- A hooked finger of a robot's claw, and the one through which a motor turns the whole lower jaw.
- Datum: jaw axis, x toward the point, y toward the finger's back. The point lies at x 162, y 0, where it meets the opposite jaw.
- Motor hub: 36 mm barrel through the finger, 58 mm flange on its inner face, four M4 × 10 screws on a 46 mm circle; the flange takes 5 mm of their length.
- Jaw bar, to the second finger: 25 × 12 mm end on the inner face, centred at (80, 40), turned 37°, with two M5 threads 14 mm apart.
- The other jaw's finger sweeps past on the outer side, its near face 10 mm from this part's inner face, and the 48 mm flange of its bush, round the hub's barrel, only 7 mm. Apart from the hub's barrel and a 1.2 mm rubber boot on the point, nothing may stand out there.
- Behind the point, 25 mm of free depth to hook under things.
- Load: the motor's clutch slips at 60 N m, so 370 N at the point.
- Rain, grit. 40 a year.

The finger is a flat hook, so it is laser-cut from S355 plate. Only the hub's bore needs machining for fit.

Plate of 6 mm leaves 4 mm to the passing finger and 1 mm to its bush's flange, so it can't be thicker there, and holds the 5 mm of thread that the hub's screws reach. The bar's screws are countersunk in the outer face, flush, so nothing catches.

Round the bore is a disc of 42 mm radius, which backs the whole hub flange. The four M4 screws share 60 N m at 23 mm radius, 650 N each.

From the disc the arm climbs away from the closing line and comes back down to the point. This leaves a hollow up to 33 mm deep behind it. Apart from the tapered point, the arm is slimmest where it leaves the disc, at 21 mm. There, 370 N × 120 mm / 441 mm³ = 101 MPa, well under yield, so the clutch gives way long before the finger does.

The model, in build123d:

```python
"""Lower drive tine."""

from build123d import *

WRIST_R = 42
TINE_T = 6
TINE_L = 162
TINE_BACK = [(36, 20), (100, 71), (142, 43), (TINE_L + 1, 1.5)]
TINE_FACE = [(TINE_L - 1, -1), (125, 24.5), (103, 33), (80, 26), (36, -6)]
JAW_BAR_PITCH = 14
JAW_BAR_SLANT = 37
LOWER_BAR_AT = (80, 40)
JAW_HUB_D = 36
JAW_PCD = 46
JAW_BUSH_D = 40
CLEAR = {3: 3.4, 4: 4.5, 5: 5.5, 6: 6.6, 8: 9, 10: 11, 16: 16.5, 40: 40.5}
FLIP = Rot(180, 0, 0)


def tine_outline():
    with BuildSketch() as outline:
        with BuildLine():
            Polyline(*TINE_FACE[3:], *TINE_BACK[:2])
            ThreePointArc(*TINE_BACK[1:])
            Polyline(TINE_BACK[-1], *TINE_FACE[:2])
            ThreePointArc(*TINE_FACE[1:4])
        make_face()
        fillet(outline.vertices().sort_by(Axis.Y)[-1], 5)
        Circle(WRIST_R)
    return outline.sketch


def bar_screws(at):
    return [Pos(*at) * Rot(0, 0, JAW_BAR_SLANT) * Pos(k * JAW_BAR_PITCH / 2, 0) for k in (-1, 1)]


bar_at = LOWER_BAR_AT
driven = True

with BuildPart() as tine:
    extrude(tine_outline(), amount=TINE_T)
    Hole((JAW_HUB_D if driven else JAW_BUSH_D) / 2)
    if driven:
        with PolarLocations(JAW_PCD / 2, 4, 45):
            Hole(4 / 2)
    with Locations(*[place * (FLIP if driven else Pos(0, 0, TINE_T)) for place in bar_screws(bar_at)]):
        CounterSinkHole(CLEAR[5] / 2, 11.2 / 2, counter_sink_angle=90)

result = tine.part
```
